A servo's controller needs to know where the output slider is. This part rides on the slider and joins two parallel printed tracks on a fixed circuit board, one carbon and one silver.

Datum: the front end of the slider's flat top. All sizes in mm.

- The flat is 4.3 long and 2.74 wide, with corners of 0.4 radius. The board lies 1.2 above it.
- On the centreline stand a 0.4 stud at 0.35 and a 0.7 post at 1.9. The post is 0.95 high.
- The stud's end is formed into a 0.7 head after fitting. A straight punch, 0.9 across, needs free access from above.
- The channel round the slider is 2.9 wide; nothing may reach past the slider's ends.
- Travel 9.1, both ways, for 100,000 strokes. Contact must be light and steady, and stay dry.
- Needed: 200,000 a year.

Light, steady contact in 1.2 mm of height calls for a long, thin spring. I fold one 0.05 mm strip back over its own foot, which gives a leaf about 3.6 mm long within the slider's length.

Phosphor bronze springs well and stamps cleanly; gold plating keeps the dry contact from tarnishing. Slits divide the leaf into seven fingers at 0.38 mm pitch, so a speck under one doesn't lift the rest. Free, the crests stand 0.36 mm past the board's face. The estimated force is 0.12 N in all, to be tested.

The tips turn down again after the crest, so they don't dig in when the slider reverses. They end just behind the punch's path to the stud.

Holes of 0.5 and 0.8 mm clear stud and post by 0.1 mm, and the two together keep the wiper square. At the front the foot narrows to a 1.1 mm tongue, because the full width would overhang the slider's rounded corners.

The model, in CadQuery:

```python
"""Wiper. Origin under the front edge of the foot; drawn free, as it stands before a board presses it down."""

import math

import cadquery as cq

SLIDER_L = 4.3
STUD_X, STUD_D = -1.8, 0.4  # ahead of the finger tips, where a straight hot punch of 0.9 reaches it
POST_X = -0.25
POST_D = 0.7
STRIP = 0.05
FINGERS, FINGER_PITCH, SLIT = 7, 0.38, 0.1
WIPER_W = FINGERS * FINGER_PITCH - SLIT
WIPER_X, WIPER_FOOT = -SLIDER_L / 2, 3.95
TONGUE_L, TONGUE_W, TONGUE_R = 0.4, 1.1, 0.15
FOLD_ANGLE, FOLD_R = 150, 0.2
RISE_L, ROOT_L = 2.1, 0.2
CREST_ANGLE, CREST_R, TIP_L = 50, 0.3, 1.2
HOLE_PLAY = 0.1  # round stud and post
WIPER_HOLES = [(x - WIPER_X, d + HOLE_PLAY) for x, d in ((STUD_X, STUD_D), (POST_X, POST_D))]


def polar(start, distance, angle):
    a = math.radians(angle)
    return start[0] + distance * math.cos(a), start[1] + distance * math.sin(a)


# Centres of the two bends, and the angles at which their arcs end
fold_end = FOLD_ANGLE - 90
crest_mid, crest_end = fold_end + CREST_ANGLE / 2, fold_end + CREST_ANGLE
fold = (WIPER_FOOT, STRIP + FOLD_R)
crest = polar(polar(fold, FOLD_R - CREST_R, fold_end), RISE_L, FOLD_ANGLE)

# The leaf, slit into fingers
leaf = (
    cq.Workplane("XZ")
    .moveTo(*polar(fold, FOLD_R + STRIP, fold_end))
    .lineTo(*polar(crest, CREST_R + STRIP, fold_end))
    .threePointArc(polar(crest, CREST_R + STRIP, crest_mid), polar(crest, CREST_R + STRIP, crest_end))
    .polarLine(TIP_L, crest_end + 90)
    .polarLine(STRIP, crest_end + 180)
    .lineTo(*polar(crest, CREST_R, crest_end))
    .threePointArc(polar(crest, CREST_R, crest_mid), polar(crest, CREST_R, fold_end))
    .lineTo(*polar(fold, FOLD_R, fold_end))
    .close()
    .extrude(WIPER_W / 2, both=True)
)
root_x, root_z = polar(polar(fold, FOLD_R + STRIP / 2, fold_end), ROOT_L, FOLD_ANGLE)
way_x, way_z = polar((0, 0), 1, FOLD_ANGLE)
slit_l = RISE_L + TIP_L + CREST_R
slits = (
    cq.Workplane(cq.Plane(origin=(root_x, 0, root_z), xDir=(way_x, 0, way_z), normal=(-way_z, 0, way_x)))
    .center(slit_l / 2, 0)
    .rarray(FINGER_PITCH, FINGER_PITCH, 1, FINGERS - 1)
    .slot2D(slit_l, SLIT)
    .extrude(TIP_L, both=True)
)
leaf = leaf.cut(slits)

# Foot and fold
foot = (
    cq.Workplane("XZ")
    .lineTo(WIPER_FOOT, 0)
    .threePointArc(
        polar(fold, FOLD_R + STRIP, FOLD_ANGLE / 2 - 90),
        polar(fold, FOLD_R + STRIP, fold_end),
    )
    .lineTo(*polar(fold, FOLD_R, fold_end))
    .threePointArc(polar(fold, FOLD_R, FOLD_ANGLE / 2 - 90), (WIPER_FOOT, STRIP))
    .lineTo(0, STRIP)
    .close()
    .extrude(WIPER_W / 2, both=True)
)
wiper = leaf.union(foot)

# Tongue, and the holes for the slider's stud and post
tongue = (
    cq.Workplane("XY")
    .center(TONGUE_L, 0)
    .rect(2 * TONGUE_L, TONGUE_W)
    .extrude(STRIP)
    .edges("|Z")
    .fillet(TONGUE_R)
)
beside = cq.Workplane("XY").center(TONGUE_L / 2, 0).rect(TONGUE_L, WIPER_W).extrude(STRIP).cut(tongue)
wiper = wiper.cut(beside)
for x, d in WIPER_HOLES:
    wiper = wiper.cut(cq.Workplane("XY").moveTo(x, 0).circle(d / 2).extrude(STRIP))

result = wiper
```
